Users must lift a heating block out of its bay at 150 °C, with the tubes still in it. Design the rod between a bought T-handle and the block.

The heaviest block weighs 9.1 N with tubes. It has an M5 thread, 10 mm deep, in its top face, 10.1 mm away from its centre of gravity, so the hand has to hold it level. Tube caps rise 8 mm above that face, and the nearest cap rims are 5.1 mm from the thread's axis. The handle has an M5 bush, 10 mm deep, in a hub of 11 mm diameter.

Fingers should stay at least 50 mm above the caps. The rod is wiped with ethanol and may get wet. One goes with each unit, 2,000 a year.

Wet hands and ethanol call for stainless steel; 303 turns and threads cleanly from 6 mm bar.

Six millimetres passes the cap rims with 2.1 mm to spare. Cap hinges reach further, so a tube may need a turn. The bar also leaves a 0.5 mm shoulder outside the M5 thread, which seats on the block and stops the rod.

The rod is 80 mm long with a 7 mm end at each side, so 66 mm stands between the shoulders. The handle's hub is then 58 mm above the caps.

Both ends are alike: M5, with a 3.8 mm neck behind the thread so that the shoulder can seat fully. The neck is the weakest section. Holding the block level bends it with 9.1 x 10.1 = 92 N mm, or 17 MPa, which is little for this steel.

Either end fits either thread, so it cannot be assembled the wrong way round.

Like threads also loosen alike. When the rod is unscrewed from a hot block, the handle could come off instead and leave the hot rod standing in the block. The threads alone do nothing to prevent this, so the handle is fixed to its end with thread locker, which is cured before the rod is supplied. The locker is a medium-strength grade that cures on stainless steel and bears 150 °C, in case the rod is left in a hot block. The end for the block stays dry.

The model, in OpenSCAD:

```openscad
// Lifting rod. M5 at both ends: one for the knob, one for a block
// The knob is fixed with thread locker, so that the rod comes out of a block before the knob comes off

$fn = 96;

BREAK = 0.5;
ROD_D = 6;
ROD_L = 80;
ROD_THREAD = 7;
ROD_NECK = 3.8;
ROD_RELIEF = 1.6;

neck = ROD_THREAD - ROD_RELIEF;

module half_profile() {
    polygon([
        [0, 0],
        [2, 0],
        [2.5, BREAK],
        [2.5, neck],
        [ROD_NECK / 2, neck],
        [ROD_NECK / 2, ROD_THREAD],
        [ROD_D / 2, ROD_THREAD],
        [ROD_D / 2, ROD_L / 2],
        [0, ROD_L / 2]
    ]);
}

module rod() {
    rotate_extrude()
        union() {
            half_profile();
            translate([0, ROD_L]) mirror([0, 1]) half_profile();
        }
}

rod();
```
